Inside a metal sensor barrel, a grounded copper shield has to stay electrically apart from the housing, even through a 1 kV surge. Measured back from the coil core's rear face, the shield is 11.3 mm across and 12 mm long, with a soldered tab reaching 14.4 mm, and the surrounding bore is 12.3 mm at the datum and 12.5 mm beyond 9.1 mm. Resin must still flow between this part and the bore, solder pads for the cable from 17 mm onwards must stay free, and the 200,000 made each year see -25 to 70 °C.

Only about half a millimetre lies between shield and bore, and the resin needs part of it. A moulded tube would be hard to fill at the wall that remains, so polyimide film is wound into a tube on a mandrel.

The wall is 0.1 mm. Even at a cautious 50 kV per millimetre it holds 5 kV, well above the surge. The 11.6 mm bore slides over the shield with 0.15 mm to spare a side, and the 11.8 mm outside leaves at least 0.25 mm for resin.

At 15 mm long it reaches 0.6 mm past the soldered tab, the rearmost piece of the shield, and stops 2 mm short of the cable pads. Both ends are plain, so it can go on either way round.

The model, in CadQuery:

```python
"""Insulating sleeve."""

import cadquery as cq

SLEEVE_BORE, SLEEVE_D, SLEEVE_L = 11.6, 11.8, 15  # polyimide film keeps the shield off the barrel

result = (
    cq.Workplane("YZ")
    .circle(SLEEVE_D / 2)
    .circle(SLEEVE_BORE / 2)
    .extrude(SLEEVE_L)
)
```
